The front of a toy robot's upper arm is a cover that also carries the elbow, and one shape must serve both arms. With zero in the cover's rear plane, on the centre line of the arm's beam and level with the shoulder's axis, x along the arm and y outward, pins with a 4.8 mm shank and a 16 mm leg enter from behind at x = -32 and +32 on y = 0, one from the arm's beam and one from the elbow; cross-shaped stubs, 4.7 mm over the tips and 7.8 mm long, enter at x = 0 and 8 mm short of the elbow's pin, which lies at +32 on one arm and -32 on the other. A side panel hangs on 8 mm pin legs at x = -16 and +16, y = 18, all pins need room for 5.3 mm lips at their tips and for collars, 5.9 mm across, that stand 0.7 mm into the cover's rear, a child may load the arm with 80 N mm at the shoulder, and 100,000 are needed a year.

Since the elbow changes ends between the arms, the cover is symmetrical: a pin tube at each end, and cross sockets at -24, 0 and +24 mm, of which each arm uses two.

It is an ABS shell 15.6 mm deep. The pin tubes are 15.8 mm long, as deep as the long pins reach, so their lips open in counterbores at the front. The shell is 55.8 mm long, with walls of 1.5 to 1.7 mm (1.1 mm in the shallow fields at its corners, and up to 2.4 mm along the bevel between its front and its inner side), and curves back toward its outer edge. The tubes stand outside its ends, and webs tie them to it.

The side panel's pins are only half as long. They sit in bosses 7.8 mm high, with a 6.4 mm well in front of each for the lips.

The tool parts at the open rear. Core pins from both halves meet in the four through holes, so no slides are needed. The cross sockets have draft and are sized to grip 7 mm in, near the stubs' ends.

The model, in CadQuery:

```python
"""Arm fairing. The front of an upper arm: a curved shell with a pin tube at each end of its inner edge. X runs along the arm."""

import math
import cadquery as cq

PITCH = 8
PLAY = 0.1  # off each side of a piece
GRIP = 0.02
DRAFT = 0.6
SLOPE = math.tan(math.radians(DRAFT))
WALL = 1.5
BEAM_W = 7.4
BEAM_T = 7.8
HOLE_D, CBORE_D, CBORE, LEAD_IN = 4.9, 6.2, 0.8, 0.15
SOCKET = BEAM_T - CBORE  # a pin's lip springs open at this depth
AXLE_D, AXLE_ARM = 4.7, 1.8
PANEL_L = 56
PANEL_HOLES = 16
FAIRING_HOLE = 18
FAIRING_H = 2 * PITCH - 2 * PLAY
FAIRING_EDGE = FAIRING_HOLE + PITCH / 2


def placed(shape, points):
    """A copy of the shape at each point."""
    return cq.Workplane("XY").pushPoints(points).eachpoint(lambda loc: shape.moved(loc))


def drafted(x, y, z):
    """A block between the limits x, y and z, with draft: it has its full size at the first z."""
    return (
        cq.Workplane("XY", origin=(sum(x) / 2, sum(y) / 2, z[0]))
        .rect(x[1] - x[0], y[1] - y[0])
        .extrude(z[1] - z[0], taper=DRAFT)
    )


def posts(points, d, z):
    """Round posts or cored holes with draft: they are d across at the first z."""
    height = abs(z[1] - z[0])
    way = cq.Vector(0, 0, 1 if z[1] > z[0] else -1)
    cone = cq.Solid.makeCone(d / 2, d / 2 - SLOPE * height, height, cq.Vector(0, 0, z[0]), way)
    return placed(cone, points)


def mouths(points, length, depth):
    """Both ends of pin holes from z = 0 to length, each with one counterbore and a lead-in."""
    r, wide = HOLE_D / 2, CBORE_D / 2
    core = (
        cq.Workplane("XZ")
        .polyline([(0, 0), (wide, 0), (wide - 0.02, CBORE), (r + LEAD_IN, CBORE), (r, CBORE + LEAD_IN), (r, depth), (0, depth)])
        .close()
        .revolve(360, (0, 0, 0), (0, 1, 0))
    )
    both = core.union(core.rotate((0, 0, length / 2), (1, 0, length / 2), 180))
    return placed(both.val(), points)


def cross(d=AXLE_D, arm=AXLE_ARM):
    r, a = d / 2, arm / 2
    tip = math.sqrt(r**2 - a**2)
    return (
        cq.Workplane("XY")
        .moveTo(tip, -a)
        .threePointArc((r, 0), (tip, a))
        .lineTo(a, a)
        .lineTo(a, tip)
        .threePointArc((0, r), (-a, tip))
        .lineTo(-a, a)
        .lineTo(-tip, a)
        .threePointArc((-r, 0), (-tip, -a))
        .lineTo(-a, -a)
        .lineTo(-a, -tip)
        .threePointArc((0, -r), (a, -tip))
        .lineTo(a, -a)
        .close()
    )


def cross_cores(points, depth, grips_at):
    """Cross holes with draft, up from z = 0. At the depth grips_at they are 3 * GRIP tighter than the axle over its tips, and they narrow on from there."""
    wider = 2 * SLOPE * grips_at
    core = cross(AXLE_D - 3 * GRIP + wider, AXLE_ARM + wider).extrude(depth, taper=DRAFT)
    return placed(core.val(), points)


def fairing_section(wall=0):
    r, top, edge = BEAM_W / 2 - wall, FAIRING_H - 0.2 - wall, FAIRING_EDGE - wall
    return (
        cq.Workplane("YZ")
        .polyline([(edge - 0.1, 4), (edge, 0), (-r, 0), (0.2 - r, top - 3), (3 - r, top), (5, top)])
        .threePointArc((15.6 - 0.55 * wall, 12 - 0.85 * wall), (edge - 0.1, 4))
        .close()
    )


end, wall = PANEL_L / 2 - PLAY, WALL + 0.2
tubes, holes = [(s * 4 * PITCH, 0) for s in (1, -1)], [(s * PANEL_HOLES, FAIRING_HOLE) for s in (1, -1)]
sockets = [(k * 3 * PITCH, 0) for k in (-1, 0, 1)]

part = drafted((-end, end), (-PITCH, 4 * PITCH), (0, 2 * PITCH)).intersect(fairing_section().extrude(end, both=True))

# a shallow field round each hole, and one at each end of the inner edge
field = (
    cq.Workplane("XY", origin=(PANEL_HOLES - 7, FAIRING_HOLE - 7, 6))
    .box(end - PANEL_HOLES + 7, FAIRING_EDGE - FAIRING_HOLE + 7, FAIRING_H - 6, centered=False)
)
steps = (
    cq.Workplane("XY", origin=(0, 0, FAIRING_H - 1))
    .polyline([(12, -BEAM_W / 2), (PANEL_L / 2, -BEAM_W / 2), (PANEL_L / 2, 2.4), (18, 2.4)])
    .close()
    .extrude(1)
    .union(field)
    .cut(fairing_section().extrude(end, both=True).translate((0, 0, -0.6)))
)
part = part.cut(steps).cut(steps.mirror("YZ"))

room = (
    drafted((WALL - end, end - WALL), (-PITCH, 4 * PITCH), (0, 2 * PITCH))
    .intersect(fairing_section(wall).extrude(end, both=True))
    .cut(posts(sockets, BEAM_W - 0.4, (FAIRING_H, 0)))
    .cut(posts(holes, BEAM_W + 0.8, (FAIRING_H, 0)))
)
part = (
    part.cut(room)
    .union(posts(holes, BEAM_W + 0.4, (0, BEAM_T)))
    .union(posts(tubes, BEAM_W + 0.4, (0, FAIRING_H)))
)

web = (
    cq.Workplane("XY")
    .polyline([(end - 1, -1.8), (4 * PITCH, -1.8), (4 * PITCH + 1, 3), (end - 1, 7)])
    .close()
    .extrude(FAIRING_H - 2.4, taper=DRAFT)
)
part = part.union(web).union(web.mirror("YZ"))

part = (
    part.cut(posts(holes, CBORE_D + 0.2, (FAIRING_H, BEAM_T)))
    .cut(mouths(holes, BEAM_T, BEAM_T / 2))
    .cut(posts(tubes, HOLE_D + 0.15, (0, FAIRING_H / 2)))
    .cut(posts(tubes, HOLE_D + 0.15, (FAIRING_H, FAIRING_H / 2)))
    .cut(mouths(tubes, FAIRING_H, 2 * CBORE))
    .cut(cross_cores(sockets, FAIRING_H - 3.4, SOCKET))
)

result = part
```
